This latch holds a breaker closed: two steel rollers, 16 mm in diameter and 11 mm wide, press on it with 1 kN, or 2.7 kN after closing on a fault, and it must let them go within 6° of turn, for a torque of only 1.7 N m. It turns with a 12.7 mm shaft; from that axis the loaded rollers' centres lie 35.5 mm away, 28° behind vertical, covering 5.3 to 16.3 mm on each side of the middle, and once released they pass behind the shaft, as close as 9.7 mm to its axis. A push button on the middle, 28 mm below the axis, and a flat link, 54.4 to 56.7 mm to the right at about the same height, each move it backward from a face 9.3 mm ahead of the axis; the link lies beyond a side plate with a window 23 to 38 mm below the axis. Yearly need: 400.

With 1.7 N m to release 2.7 kN, the load must not turn the latch either way. The nose is therefore an arc of 27.5 mm radius about the shaft, and the rollers' force passes through the axis. The arc ends 2.5 mm beyond the contact line, so the rollers run off after asin(2.5/27.5) = 5.2°.

The nose is 34 mm wide and covers both rollers. Each presses with up to 1,350 N, or 0.418 × √(1,350 × 210,000/(11 × 6.2)) = 850 MPa, so the latch is 42CrMo4 with its nose induction-hardened to 54 HRC.

The hub's radius of 9.3 mm stays inside the 9.7 mm that the passing rollers leave. A 3 mm spring pin fixes it to the shaft.

Below the hub a 6 mm paddle meets the button. From it a 6 × 6.5 mm arm reaches through the plate's window to the link. The link's pull of 1.7/0.028 = 61 N bends the arm to 61 × 38.6/39 = 60 MPa. Milling makes it all in one piece.

The model, in CadQuery:

```python
"""Trip latch. Its nose is an arc about the shaft, so the rollers' load cannot turn it. The button pushes its paddle, the trip link pulls the paddle's arm."""

import math
import cadquery as cq


def turned(point, angle, about=(0, 0)):
    """A point given from a pivot, turned about it."""
    c, s = math.cos(math.radians(angle)), math.sin(math.radians(angle))
    return (about[0] + point[0] * c - point[1] * s, about[1] + point[0] * s + point[1] * c)


def polar(radius, angle, about=(0, 0)):
    return turned((radius, 0), angle, about)


def heading(a, b):
    return math.degrees(math.atan2(b[1] - a[1], b[0] - a[0]))


def corner(a, b, opposite):
    """The angle of a triangle between its sides a and b."""
    return math.degrees(math.acos((a * a + b * b - opposite * opposite) / (2 * a * b)))


PLATE_3 = 4.76
RUN = 0.05
PLAY = 0.3
MECH_IN = 44
MECH_T = PLATE_3
MECH_OUT = MECH_IN + MECH_T
CRADLE_PIVOT = (-374, 423)
LATCH = (-418, 406)
LATCH_D = 12.7
LATCH_HUB_R = 9.3
NOSE_R, NOSE_HALF, NOSE_BITE, LATCH_BLEND, TAIL_R = 27.5, 17, 2.5, 6.5, 31
LATCH_ROLLER = (16, 11)
TAIL_ANGLE = heading(CRADLE_PIVOT, LATCH) - corner(TAIL_R, math.dist(CRADLE_PIVOT, LATCH), NOSE_R + RUN + LATCH_ROLLER[0] / 2)
NOSE_LEAN = 90 - heading(LATCH, polar(TAIL_R, TAIL_ANGLE, CRADLE_PIVOT))
PADDLE_T = 6
PADDLE_Z = (374.5, 381)
LATCH_PIN = (18, 3, 0.6)
LEVER_X = MECH_OUT + 2 * PLAY
TRIP_LINK_X = LEVER_X + PLATE_3 + PLAY


r, paddle, (low, high) = LATCH_HUB_R, (-LATCH_HUB_R, PADDLE_T - LATCH_HUB_R), (z - LATCH[1] for z in PADDLE_Z)

# Paddle, hub and leaning nose in one outline
latch = (
    cq.Workplane("YZ")
    .moveTo(paddle[0], low)
    .lineTo(paddle[1], low)
    .lineTo(paddle[1], -math.sqrt(r**2 - paddle[1] ** 2))
    .threePointArc((r, 0), turned((NOSE_BITE, math.sqrt(r**2 - NOSE_BITE**2)), -NOSE_LEAN))
    .lineTo(*turned((NOSE_BITE, math.sqrt(NOSE_R**2 - NOSE_BITE**2)), -NOSE_LEAN))
    .threePointArc(turned((0, NOSE_R), -NOSE_LEAN), turned((-r, math.sqrt(NOSE_R**2 - r**2)), -NOSE_LEAN))
    .lineTo(*turned((-r, 0), -NOSE_LEAN))
    .threePointArc(polar(r, 180 - NOSE_LEAN / 2), (-r, 0))
    .close()
    .extrude(NOSE_HALF, both=True)
)

# Blends where the nose and the paddle leave the hub
latch = (
    latch.edges("|X")
    .filter(lambda e: e.Center().y > -r / 2 and r / 2 < abs(e.Center().z) < r)
    .fillet(LATCH_BLEND)
)

# The paddle's arm
arm = (
    cq.Workplane("YZ")
    .center(sum(paddle) / 2, (low + high) / 2)
    .rect(PADDLE_T, high - low)
    .extrude(TRIP_LINK_X + 8)
)

# Shaft bore and cross pin hole
bore = cq.Workplane("YZ").circle(LATCH_D / 2).extrude(NOSE_HALF, both=True)
pin_hole = cq.Workplane("XZ").circle(LATCH_PIN[1] / 2).extrude(2 * r, both=True)

result = latch.union(arm).cut(bore).cut(pin_hole)
```
